People must notice a delivery robot as it comes round a corner. A 0.5 W lamp in its front left corner shines through this lens. Sizes are in mm; x forward, y left, z up from the floor under the axle.

- The lens stands on a bumper's ledge at z 80 and continues a thin raised ring on that bumper. The ring is an oval of half axes 272.5 and 233.5 (exponent 3.4), and its top is at z 97.
- The ring ends in a slanted edge, from y 174 at z 78 to y 160 at z 97. The lens begins there and runs round the corner to the bumper's end at x 157.
- A body cover stands just inside, with half axes of about 269 and 230. A notch in its lower edge, from y 177 to 203 and up to z 92.6, lets the lamp's light out to the lens.
- The lamp sits at (198, 178), z 84 to 100, and points 42 degrees left of forward.
- It takes kicks and floor cleaning.
- 3,000 a year.

The lens must pass light and survive kicks, so it is polycarbonate, tinted dark to look like part of the bumper when the lamp is off.

It is a plain curved strip, 16.7 mm high. The wall is about 3 mm at the foot and 2.4 mm at the top, because both faces have 1 degree of draft. That lets the mould part at the foot, where the line is hidden on the ledge. Only at the slanted inner end, which overhangs its foot by 12 mm, does the line climb to the top, along the joint. The mould half under the foot forms that end, so no slide is needed. The inner face stays about half a millimetre or more clear of the body cover.

The inner end is cut to the same slant as the ring's end, with a few tenths of a millimetre between them. A slanted joint hides a small error in length better than an upright one. At the other end the top slopes down to about 4 mm, so there is no tall corner to catch a shoe. The foot is bonded to the ledge.

The part in FreeCAD (millimetres):

```python
"""Front lens left."""

import math
import FreeCAD as App
import Part
from FreeCAD import Vector

FAR = 400  # past every outer face
DRAFT = 1
FULLNESS = 3.4  # exponent of the body's oval
SURROUND_Z = (40, 80, 97)
SURROUND_SEAMS = (-202, 157)
LENS_Y = {1: 160, -1: 115}  # where the corner lenses begin, at the front and at the rear
PLATE_Z = 100


def tan(degrees):
    return math.tan(math.radians(degrees))


def polar(radius, degrees):
    return radius * math.cos(math.radians(degrees)), radius * math.sin(math.radians(degrees))


def side_view(points, y0=-FAR, y1=FAR):
    """A prism across the robot, from corners (x, z) and rounded corners (x, z, radius)."""
    corners = [Vector(p[0], y0, p[1]) for p in points]
    runs, edges = [], []
    for k, p in enumerate(points):
        corner = corners[k]
        if len(p) == 2:
            runs.append((corner, corner, None))
        else:
            a = (corners[k - 1] - corner).normalize()
            b = (corners[(k + 1) % len(corners)] - corner).normalize()
            half = a.getAngle(b) / 2
            start, end = corner + a * (p[2] / math.tan(half)), corner + b * (p[2] / math.tan(half))
            middle = corner + (a + b).normalize() * (p[2] * (1 / math.sin(half) - 1))
            runs.append((start, end, Part.Arc(start, middle, end).toShape()))
    for (_, end, edge), (start, _, _) in zip(runs, runs[1:] + runs[:1]):
        if edge is not None:
            edges.append(edge)
        if (end - start).Length > 1e-6:
            edges.append(Part.LineSegment(end, start).toShape())
    return Part.Face(Part.Wire(edges)).extrude(Vector(0, y1 - y0, 0))


def front_view(points, x0=0, x1=FAR):
    """A prism along the robot, from an outline in y and z."""
    corners = [Vector(x0, y, z) for y, z in points]
    return Part.Face(Part.makePolygon(corners + corners[:1])).extrude(Vector(x1 - x0, 0, 0))


def oval_radius(a, b, degrees, fullness=FULLNESS):
    c, s = polar(1, degrees)
    return (abs(c / a) ** fullness + abs(s / b) ** fullness) ** (-1 / fullness)


def oval(a, b, z, count=40):
    """A superellipse of half axes a and b, as a wire at height z."""
    unit = [polar(oval_radius(1, 1, 360 * k / count), 360 * k / count) for k in range(count)]
    curve = Part.BSplineCurve()
    curve.interpolate(
        Points=[Vector(a * x, b * y, z) for x, y in unit],
        PeriodicFlag=True,
        Parameters=[float(k) for k in range(count + 1)],
    )
    return Part.Wire([curve.toShape()])


def oval_drum(a, b, z0, z1, lean=0, seam=1):
    """An oval solid that measures a and b at z0, and leans in by so many degrees toward z1."""
    less = abs(z1 - z0) * tan(lean)
    ends = [oval(seam * (a - d), seam * (b - d), z) for z, d in ((z0, 0), (z1, less))]
    return Part.makeLoft(ends, True, True)


def upstand(end, z0, region):
    """A part of the thin ring on the bumpers, which the corner lenses continue."""
    outer = oval_drum(272.5, 233.5, z0, PLATE_Z, DRAFT, seam=-end)
    inner = oval_drum(269.8, 230.8, z0 - 1, PLATE_Z + 1, -DRAFT, seam=-end)
    return outer.common(region).cut(inner)


def lens_mitre(end):
    """The lens's slanted inner end, as y and z."""
    return [(LENS_Y[end] + 14.4, SURROUND_Z[1] - 2), (LENS_Y[end] - 0.4, SURROUND_Z[2] + 1)]


def lens(end):
    """The left corner lens at the front (1) or rear (-1)."""
    _, ledge, top = SURROUND_Z
    seam = SURROUND_SEAMS[end > 0]
    region = front_view([*lens_mitre(end), (FAR, top + 1), (FAR, ledge - 2)], 0, end * FAR)
    tail = [(seam + end, ledge - 1), (seam + end * 2, ledge + 4), (seam + end * 20, top - 0.2, 30), (end * FAR, top - 0.2), (end * FAR, ledge - 1)]
    return upstand(end, ledge + 0.1, region).common(side_view(tail))


result = lens(1)
Part.show(result)
```
